Three hundred times a year we need the shaft that takes 30 Nm from a lathe turret's coupling into a driven tool holder. That is a short-time peak, up to 1,300 rpm; the shaft turns at up to 6,000 rpm, where the turret has 6 Nm left. Heights count from the holder's mounting face, plus toward the turret: the coupling needs a tang 6 mm wide and 7 mm high on 12 mm diameter with its tip at +62; a needle bearing without an inner ring, for a 12 mm shaft, sits at +30.8 to +40.8 with a 12 mm lip seal just above; a ball bearing 15 x 32 x 13 sits at -17.5 to -4.5 and must locate the shaft both ways; and a gear lies at -35.9 to -18.9. The gear has a hexagon hole, 14 mm across flats, in its upper 13 mm, is clamped from below by a 4 mm washer sunk in it and an M5 screw, and pushes sideways with 2,200 N.

The needles and the seal run straight on the shaft, so it is turned from 16MnCr5, milled, carburised and ground.

A 19 mm collar, 1.4 mm thick, separates gear and ball bearing and is the stop for both. A circlip in a 14.3 mm groove holds the bearing's other side.

The gear sits on a hexagon 12 mm long. The shaft ends 1 mm short of the washer, so the M5 screw clamps the gear and not the shaft's own end.

Bending matters where the shaft thins to 12 mm above the bearing. The needle bearing pushes back with about 790 N at 36 mm, which gives 28,600 / 170 = 170 MPa, with 88 MPa of torsion. The tang is worse in shear, at about 300 MPa, so its corners have a 0.75 mm radius. Small 0.7 mm lead-ins at its tip help it find the coupling.

CAD program (OpenSCAD, mm):

```openscad
// Input shaft, tang up. z = 0 is the underside of its gear, 35.9 mm below the holder's mounting face.

$fn = 96;

PLAY = 0.02;
TIGHT = 0.01;
EDGE = 0.5;
ROOT_R = 0.75;  // in the corners of the tang
POINT = 0.18;
DECK = 89;
HEAD_T = 15;
FACE = DECK + HEAD_T;
AXIS_Z = FACE - 75;
PINION_BEARING = [25, 47, 16];
BALL_BEARING = [15, 32, 13];
CLIP_15 = [14.3, 19, 1];
CLIP_GROOVE = 1.1;
INPUT_JOURNAL = BALL_BEARING[0] + TIGHT;
DRAW = 1;  // a shaft ends so far short of what is clamped on it
SPUR_W = 17;
SPUR_HEX = 14;
SPUR_SEAT_D = 15.8;
WASHER_T = 4;
SPUR_SEAT_L = SPUR_W - WASHER_T - DRAW;
HEEL = 22;
PINION_SEAT = HEEL + EDGE;
SPUR_AT = PINION_SEAT + PINION_BEARING[2];
BEARING_DROP = 2.5;
INPUT_Z = AXIS_Z + SPUR_AT + 0.6;  // height of the gear's underside in the holder, 0.6 clear of the bearing below it
TANG_D = 12;
TANG_W = 6;
TANG_H = 7;
TANG_CHAMFER = 0.7;
INPUT_TOP = FACE + 62 - INPUT_Z;
INPUT_FOOT = SPUR_W - SPUR_SEAT_L;
INPUT_COLLAR_D = 19;
INPUT_SEAT = DECK - BEARING_DROP - INPUT_Z;
CLIP_END = 2.5;
INPUT_CLIP = INPUT_SEAT + BALL_BEARING[2];
INPUT_HOLE = [4.2, 10];      // diameter, depth
INPUT_THREAD = [5, 8.5];     // diameter, depth
eps = 0.01;

// Revolves an outline of [diameter, z] about the z axis.
module spun(points)
    rotate_extrude()
        polygon([for (p = points) [p[0] / 2, p[1]]]);

// A threaded hole with its point, sunk upwards from z = 0.
module drill(hole, thread)
    spun([[0, -hole[0]], [thread[0], -hole[0]], thread, [hole[0], thread[1]],
          hole, [0, hole[1] + POINT * hole[0]]]);

module groove(d, width, z, depth = 1)
    spun([[d, z], [d + 2 * depth, z], [d + 2 * depth, z + width], [d, z + width]]);

// A round seat with six flats.
module hex_seat(d, flats, start, end)
    translate([0, 0, start])
        linear_extrude(end - start)
            intersection() {
                circle(d = d);
                circle(r = (flats - PLAY) / 2 / cos(30), $fn = 6);
            }

// Clears both sides of the tang and chamfers its end.
module tang_waste()
    rotate([90, 0, 0])
        linear_extrude(2 * TANG_D, center = true)
            for (side = [-1, 1]) {
                translate([side * TANG_W, INPUT_TOP])
                    offset(r = ROOT_R)
                        square([TANG_W - 2 * ROOT_R, 2 * (TANG_H - ROOT_R)], center = true);
                translate([side * TANG_W / 2, INPUT_TOP])
                    circle(r = TANG_CHAMFER, $fn = 4);
            }

seat = INPUT_JOURNAL;
step = INPUT_CLIP + CLIP_END;

difference() {
    union() {
        hex_seat(SPUR_SEAT_D, SPUR_HEX, INPUT_FOOT, SPUR_W + eps);
        spun([[0, SPUR_W], [INPUT_COLLAR_D, SPUR_W], [INPUT_COLLAR_D, INPUT_SEAT],
              [seat, INPUT_SEAT], [seat, step], [TANG_D, step + 1.5],
              [TANG_D, INPUT_TOP - EDGE], [TANG_D - 2 * EDGE, INPUT_TOP], [0, INPUT_TOP]]);
    }
    groove(CLIP_15[0], CLIP_GROOVE, INPUT_CLIP);
    tang_waste();
    translate([0, 0, INPUT_FOOT])
        drill(INPUT_HOLE, INPUT_THREAD);
}
```
